Floor, front and rear of a mower's electrics box; 300 a year. Outdoors, vibrating, with 12 kg of batteries.

Datum: lower front edge, mid-length; x left, y rear, z up. Flat ends close it at x = ±418. The rear face is at y = 191. The lid's underside is at z = 252.5 in front and 168 behind.

Front (x, z): M8 frame bolts ±120 and ±280, 59; M32 glands ±385, 206 and -345, 126; M5 lid screws ±335, 238.

Rear: 22 mm switches ±60, 111; M5 lid screws ±120 and ±360, 153.

Floor (x, y): M8 bolts ±130, 167; 28 mm grommets ±222, 122; M5 strap screws ±200, 51; M4 screws 320±68, 75±50, and ±30 about x = 124, 50, -70 and -160, y = 127; M3 board screws -318±75, 78±65.

One sheet folded to a U gives floor, front and rear without a seam where water would lie. It is laser cut from 2 mm DC01, which folds well at 2 mm inside radius. All the holes are cut flat in the same set-up, so they keep their places to each other.

The sheet is 836 mm long and fits between the ends. The walls stop 2 mm below the lid's underside, at 250.5 mm in front and 166 mm behind, so the lid doesn't rock on them.

Screws into 2 mm sheet would strip under vibration. The holes for M4 and M5 are therefore 5.4 and 6.4 mm, for pressed-in nuts, and the board's are 4.2 mm for pressed-in standoffs. The M8 bolts get 9 mm clearance holes.

Rain that gets past a seal must leave again. Four 6 mm drains lie in the floor, two beside each end and 10 mm from it.

CAD program (build123d, mm):

```python
"""Box tray."""

from math import acos, dist, tan
from build123d import *

CLEAR = {3: 3.4, 4: 4.5, 5: 5.5, 6: 6.6, 8: 9, 10: 11, 12: 13.5}  # clearance holes
CLINCH = {4: (5.4, 7.9, 2), 5: (6.4, 8.7, 2), 6: (8.75, 11.1, 4.1)}  # self-clinching nuts: hole, body, height
RAIL_Y = (-399, 425)
CROSS_BOLT_Z = 388
TANK_BOLT_X = 280
BOX_BOLT_X = 120
MOTOR_PLATE_X = 474
BEARER_Y, BEARER_BOLT_X = 592, 130
SPROCKET_Y = 547
MOTOR_LEADS = -252
BOX_HALF, BOX_T, BOX_Y, BOX_Z, BOX_BREAK = 420, 2, (RAIL_Y[1], 616), (329, 583), (518, 497)
LID_T = 1.5
LID_SCREW_X = (-360, -120, 120, 360)
LID_SCREW_Z = 482
LID_FRONT_SCREWS = ((335, 567), (-335, 567))
DRAIN_D = 6
DRAINS = [(s * 408, y) for s in (1, -1) for y in (437, 556)]
PANEL_D = 22
STOP_AT = (-60, 440)
SWITCH_AT = (60, 440)
GROMMET_D, GLAND_D, FRONT_GLANDS, FLOOR_GROMMETS = 28, 32, ((385, 535), (-385, 535), (-345, 455)), [(s * (MOTOR_PLATE_X + MOTOR_LEADS), SPROCKET_Y) for s in (1, -1)]
STRAP_SCREW_X = 200
STRAP_Y = 476
CONTROLLER_AT = (320, 500)
CONTROLLER_HOLES = (136, 100)
BOARD_AT = (-318, 503)
BOARD_HOLES = (150, 130)
STARTER_FUSE_AT, CONTACTOR_AT, FUSE_AT, RECEIVER_AT, SMALL_HOLES = (124, 552), (50, 552), (-70, 552), (-160, 552), 60


def square(a, b=None):
    """The four corners of a rectangle a x b about the origin."""
    return [(i * a / 2, j * (b or a) / 2) for i in (1, -1) for j in (1, -1)]


def corners(points):
    """Points (u, v), (u, v, "C", chamfer) or (u, v, "R", radius) as a path of (point, radius of the arc that ends there; + turns left)."""
    path = []
    for k, (u, v, *kind) in enumerate(points):
        if not kind:
            path.append(((u, v), 0))
            continue
        here = Vector(u, v)
        a, b = [(Vector(*points[n][:2]) - here).normalized() for n in (k - 1, (k + 1) % len(points))]
        back = kind[1] if kind[0] == "C" else kind[1] / tan(acos(a.dot(b)) / 2)
        radius = 0 if kind[0] == "C" else kind[1] * (1 if b.cross(a).Z > 0 else -1)
        path += [(tuple(here + a * back)[:2], 0), (tuple(here + b * back)[:2], radius)]
    return path


def outline(points):
    """The sketch inside such points."""
    path = corners(points)
    if sum(a[0] * b[1] - a[1] * b[0] for (a, _), (b, _) in zip(path, path[1:] + path[:1])) < 0:
        path = corners(points[::-1])
    with BuildSketch() as sketch:
        with BuildLine():
            for (a, _), (b, radius) in zip(path, path[1:] + path[:1]):
                if dist(a, b) > 1e-6:
                    RadiusArc(a, b, -radius) if radius else Line(a, b)
        make_face()
    return sketch.sketch


def folded(points, t, r):
    """The section of a sheet t thick that lies to the left of the line through points, with bends of inside radius r."""
    ways = [(Vector(*b) - Vector(*a)).normalized() for a, b in zip(points, points[1:])]
    near, far = [], []
    for k, point in enumerate(points):
        a, b = ways[max(k - 1, 0)], ways[min(k, len(ways) - 1)]
        other = Vector(*point) + Vector(-a.Y - b.Y, a.X + b.X) * (t / (1 + a.dot(b)))
        turn = a.cross(b).Z
        near.append((*point, "R", r + t * (turn > 0)) if abs(turn) > 1e-6 else point)
        far.append((other.X, other.Y, "R", r + t * (turn < 0)) if abs(turn) > 1e-6 else (other.X, other.Y))
    return outline(near + far[::-1])


def holes(d, points, plane=Plane.XY, reach=1000):
    """Through holes square to a plane."""
    add([Solid.make_cylinder(d / 2, 2 * reach, Plane(plane.from_local_coords((*point, -reach)), z_dir=plane.z_dir)) for point in points], mode=Mode.SUBTRACT)


def prism(sketch, plane, start, end, mode=Mode.ADD):
    """A sketch on a plane, extruded from start to end along the plane's normal."""
    extrude(plane.offset(start) * sketch, end - start, dir=plane.z_dir, mode=mode)


ACROSS = Plane((0, 0, 0), x_dir=(1, 0, 0), z_dir=(0, -1, 0))  # sketches in x and z; its normal points forward
CROSS_HOLES = (-TANK_BOLT_X, -BOX_BOLT_X, BOX_BOLT_X, TANK_BOLT_X)


def about(centre, points):
    return [(centre[0] + x, centre[1] + y) for x, y in points]


BOX_IN = BOX_HALF - BOX_T
BOX_D = BOX_Y[1] - BOX_Y[0]
BOX_H = BOX_Z[1] - BOX_Z[0] - LID_T
BREAK_Z = BOX_BREAK[1] - BOX_Z[0]
STRAP_HOLES = [(s * STRAP_SCREW_X, STRAP_Y) for s in (1, -1)]
PAIR = [(SMALL_HOLES / 2, 0), (-SMALL_HOLES / 2, 0)]
FLOOR_SCREWS = about(CONTROLLER_AT, square(*CONTROLLER_HOLES)) + [point for at in (STARTER_FUSE_AT, CONTACTOR_AT, FUSE_AT, RECEIVER_AT) for point in about(at, PAIR)]
STANDOFFS, STANDOFF_D = about(BOARD_AT, square(*BOARD_HOLES)), 4.2


def on_floor(points):
    return about((0, -BOX_Y[0]), points)


def on_wall(points):
    return about((0, -BOX_Z[0]), points)


front, rear = ACROSS, ACROSS.offset(-BOX_D)
with BuildPart() as part:
    prism(folded([(0, BOX_H - 2), (0, 0), (BOX_D, 0), (BOX_D, BREAK_Z - 2)], BOX_T, 2), Plane.YZ, -BOX_IN, BOX_IN)
    holes(CLEAR[8], on_wall([(x, CROSS_BOLT_Z) for x in CROSS_HOLES]), front, 5)
    holes(GLAND_D + 0.4, on_wall(FRONT_GLANDS), front, 5)
    holes(PANEL_D + 0.4, on_wall([STOP_AT, SWITCH_AT]), rear, 5)
    holes(CLINCH[5][0], on_wall([(x, LID_SCREW_Z) for x in LID_SCREW_X]), rear, 5)
    holes(CLINCH[5][0], on_wall(LID_FRONT_SCREWS), front, 5)
    holes(DRAIN_D, on_floor(DRAINS))
    holes(CLEAR[8], on_floor([(s * BEARER_BOLT_X, BEARER_Y) for s in (1, -1)]))
    holes(GROMMET_D, on_floor(FLOOR_GROMMETS))
    holes(CLINCH[5][0], on_floor(STRAP_HOLES))
    holes(CLINCH[4][0], on_floor(FLOOR_SCREWS))
    holes(STANDOFF_D, on_floor(STANDOFFS))

result = part.part
```
